The plate that carries a rover's sliding boom lies flat against the rear faces of two posts. One of these parts on each post's outboard side holds it there.

- The post is 30 × 30 mm. Its outboard face has a slot for M6, 15 mm ahead of the rear face.
- The plate is 5 mm thick and has two M5 threads beside the post, 25 mm outboard of it and 56 mm apart in height.
- The plate's rear side must stay free for the boom, so nothing may stand out there.
- When the tool snags, the lower M5 screw is pulled rearward with up to 340 N, while the plate's top leans on the post.
- It must come off with hand tools from the front.

Ten a year, for outdoor use.

Two faces at right angles have to be joined, so a piece of stock angle does it: 40 × 30 × 3 mm in 6063-T6, sawn to 90 mm and drilled.

The 30 mm leg lies on the post's side, with two 6.6 mm holes on the slot's line. The 40 mm leg lies flush with the post's rear face, in front of the plate, with two 5.5 mm holes 25 mm out. The screws pass from the front into the plate's threads, so its rear side stays clear. Both pairs are 56 mm apart, and the piece is symmetrical, so it fits either post when turned over.

The weakest place is the root of the wide leg. 340 N acts 22 mm from it, and half the length resists: 340 × 22 / (45 × 3² / 6) = 111 MPa. That is roughly two thirds of the alloy's yield.

CAD program (CadQuery, mm):

```python
"""Cleat."""

import cadquery as cq

CLEAR = {3: 3.4, 4: 4.5, 5: 5.5, 6: 6.6, 8: 9}  # clearance holes, by thread
PROFILE = 30
CLEAT_W = 40
CLEAT_D = 30
CLEAT_T = 3
CLEAT_L = 90
CLEAT_SCREWS = 56
CLEAT_OUT = 25


def angle_section(wide, high, wall):
    return cq.Workplane("XY").polyline(
        [(0, 0), (wide, 0), (wide, wall), (wall, wall), (wall, high), (0, high)]
    ).close()


cleat = angle_section(CLEAT_W, CLEAT_D, CLEAT_T).extrude(CLEAT_L / 2, both=True)
for d, plane, out in ((5, "XZ", CLEAT_OUT), (6, "YZ", PROFILE / 2)):
    holes = (
        cq.Workplane(plane)
        .pushPoints([(out, -CLEAT_SCREWS / 2), (out, CLEAT_SCREWS / 2)])
        .circle(CLEAR[d] / 2)
        .extrude(CLEAT_T, both=True)
    )
    cleat = cleat.cut(holes)

result = cleat
```
